A push-pull rod tilts a robot's forearm through a lever behind the elbow. Design that lever.

Measure from the elbow axis: x forward, y sideways, z up. The housing's rear face is at x = -95, 210 mm wide, from z = -49 to 95, and open between y = ±62 over its whole height. It has tapped M16 holes at y = ±86, z = -26 and 46, and 10 mm dowels at y = ±86, z = 10. The rod's pin lies at x = -410, z = 0. Its eye is 84 mm across and 44 mm wide. The rod, 60 x 40 mm, hangs below and swings 67.5° either way from square. The pin goes in from the +y side: 40 mm shank, 30 mm at the eye, M20 thread at the far end. A spacer, 38 mm across and 28 mm long, is pressed into the lever on the -y side; it carries the pin's 30 mm part, and the pin clamps the eye's bearing against it.

The drive gives 11,000 N m at peak about the elbow. Two 80 x 30 mm rubber pads sit underneath at x = -255, y = ±52. A cable clamp sits on top at x = -185, and a bracket with two M8 screws on the -y side at x = -446.

1,000 a year, painted hall equipment with rough users.

At peak the rod pushes square to the lever with 11,000 / 0.41 = 26.8 kN, and pulls along it too as it swings. That calls for a hollow beam ending in a fork, with seats on several sides: a ductile iron sand casting, cored and then machined.

The beam is 136 mm wide and 111 mm high with walls of about 14 mm. The underside opens from x = -205 back, so that the rod can swing forward. That is the weak section: 26.8 kN × 205 mm, with the off-centre force along the beam at full swing, gives about 65 MPa.

The fork's cheeks are 40 mm thick with 60 mm between them, 8 mm clear of the eye on each side. One cheek has the pin's large bore, the other its thread and the spacer's seat, so the pin spans both. A 25 mm flange carries the four M16 screws outside the beam, where a tool reaches them, and two dowels fix the pin's position. Raised seats take clamp and pads.

The model, in CadQuery:

```python
"""Elbow lever."""

import cadquery as cq


def grid(us, vs):
    return [(u, v) for u in us for v in vs]


class Bolts:
    def __init__(self, points, m, length, grip):  # grip: what lies under the head
        self.points, self.m, self.length, self.grip = points, m, length, grip


PITCH = {6: 1, 8: 1.25}
CLEARANCE = {16: 17.5}
LEAD = 0.8  # lead-in chamfer of seats and spigots
DRAFT = 1.1
DOWEL = (10, 20)
DOWEL_ROOM = 5
CRANK = 410
CLEVIS_GAP, CLEVIS_FAR, CLEVIS_NEAR = 30, 70, 70
ROD_PIN_THREAD = 20
PIN_SEATS, PIN_TAP = [(40, CLEVIS_FAR + 32), (38, CLEVIS_FAR + 45)], 33
SMALL_PAD = (80, 30, 18)
SMALL_PAD_SCREWS = Bolts([(-22, 0), (22, 0)], 6, 12, 4)
ELBOW_HALF = 105
ELBOW_BACK = -95
LEVER_SIDE = [(-105, -45), (-105, 66), (-400, 66), (-400, -45)]
LEVER_END = [(-352, -52), (-352, 84), (-462, 62), (-462, -62)]
LEVER_FLANGE, LEVER_TOP, LEVER_TUNNEL = 25, 70, (108, 82)
LEVER_BOLTS = Bolts(grid((-86, 86), (-26, 46)), 16, 50, LEVER_FLANGE)  # the lever is bolted on so that the housing's own flange, above it, can be faced
LEVER_DOWELS = grid((-86, 86), (10,))
LEVER_PADS, LEVER_CLAMP_X = grid((-255,), (-52, 52)), -185
VALVE_BRACKET_THICK = 8
VALVE_BRACKET_SCREWS = Bolts([(-446, 36), (-446, -38)], 8, 35, VALVE_BRACKET_THICK)
CLAMP_SCREWS = Bolts([(0, -24), (0, 24)], 6, 20, 12)  # they hold the lower half; the upper one is latched over the harness


def tap(face, bolts):
    """The tapped holes of a bolted joint; blind ones run three and a half pitches past the tip."""
    depth = bolts.length - bolts.grip + 3.5 * PITCH[bolts.m]
    return face.pushPoints(bolts.points).circle(bolts.m / 2).extrude(-depth)


def pin_seats():
    """The stepped hole for a rod pin, which screws into the near cheek from the far side."""
    (d1, depth1), (d2, depth2) = PIN_SEATS
    y1, y2 = CLEVIS_FAR - depth1, CLEVIS_FAR - depth2
    return (
        cq.Workplane("XY", origin=(-CRANK, 0, 0))
        .polyline([
            (0, CLEVIS_FAR),
            (d1 / 2 + LEAD, CLEVIS_FAR),
            (d1 / 2, CLEVIS_FAR - LEAD),
            (d1 / 2, y1),
            (d2 / 2, y1),
            (d2 / 2, y2),
            (ROD_PIN_THREAD / 2, y2),
            (ROD_PIN_THREAD / 2, y2 - PIN_TAP),
            (0, y2 - PIN_TAP),
        ])
        .close()
        .revolve(360, (0, 0), (0, 1))
    )


LEVER_UNDER = LEVER_SIDE[0][1]


def lever_skin():
    # cast bodies, drafted both ways from the parting in the middle, with rounded edges
    beam = (
        cq.Workplane("XZ")
        .polyline(LEVER_SIDE)
        .close()
        .extrude(CLEVIS_FAR - 2, taper=DRAFT)
        .faces("<Y")
        .edges()
        .fillet(5)
        .mirror("XZ", union=True)
    )
    end_outline = (
        cq.Sketch()
        .polygon(LEVER_END + LEVER_END[:1])
        .vertices(">X")
        .fillet(6)
        .reset()
        .vertices("<X")
        .fillet(8)
        .reset()
    )
    end = (
        cq.Workplane("XZ")
        .placeSketch(end_outline)
        .extrude(CLEVIS_FAR, taper=DRAFT)
        .faces("<Y")
        .edges()
        .fillet(3)
        .mirror("XZ", union=True)
    )
    flange = (
        cq.Workplane("YZ", origin=(ELBOW_BACK - LEVER_FLANGE, 0, 10))
        .rect(2 * ELBOW_HALF, 118)
        .extrude(LEVER_FLANGE)
        .edges("|X")
        .fillet(14)
    )
    clamp_pad = (
        cq.Workplane("XY", origin=(LEVER_CLAMP_X, 0, 60))
        .rect(40, 76)
        .extrude(LEVER_TOP - 60)
        .edges("|Z")
        .fillet(5)
    )
    under_pad = (
        cq.Workplane("XY", origin=(LEVER_PADS[0][0], 0, LEVER_UNDER))
        .rect(SMALL_PAD[0] + 4, 2 * CLEVIS_FAR - 5)
        .extrude(10)
        .edges("|Z")
        .fillet(2)
    )
    return beam.union(end).union(flange).union(clamp_pad).union(under_pad)


def lever_room():
    tunnel = (
        cq.Workplane("YZ", origin=(-338, 0, 10))
        .rect(*LEVER_TUNNEL)
        .extrude(ELBOW_BACK + 20 + 338)
        .edges("|X")
        .fillet(10)
    )
    gap = (
        cq.Workplane("XZ")
        .polyline([(-190, -31), (-190, 51), (-350, 51), (-350, 100), (-480, 100), (-480, -80), (-205, -80), (-205, -31)])
        .close()
        .extrude(CLEVIS_GAP, both=True)
    )
    return tunnel.union(gap)


bolt_holes = (
    cq.Workplane("YZ", origin=(ELBOW_BACK, 0, 0))
    .pushPoints(LEVER_BOLTS.points)
    .circle(CLEARANCE[LEVER_BOLTS.m] / 2)
    .extrude(-LEVER_BOLTS.grip)
)
dowel_holes = (
    cq.Workplane("YZ", origin=(ELBOW_BACK, 0, 0))
    .pushPoints(LEVER_DOWELS)
    .circle(DOWEL[0] / 2)
    .extrude(-(DOWEL[1] / 2 + DOWEL_ROOM))
)

piece = (
    lever_skin()
    .cut(lever_room())
    .cut(pin_seats())
    .cut(bolt_holes)
    .cut(dowel_holes)
    .cut(tap(cq.Workplane("XY", origin=(LEVER_CLAMP_X, 0, LEVER_TOP)), CLAMP_SCREWS))
    .cut(tap(cq.Workplane("XZ", origin=(0, -CLEVIS_NEAR, 0)), VALVE_BRACKET_SCREWS))
)
for x, y in LEVER_PADS:
    piece = piece.cut(tap(cq.Workplane("back", origin=(x, y, LEVER_UNDER)), SMALL_PAD_SCREWS))

result = piece
```
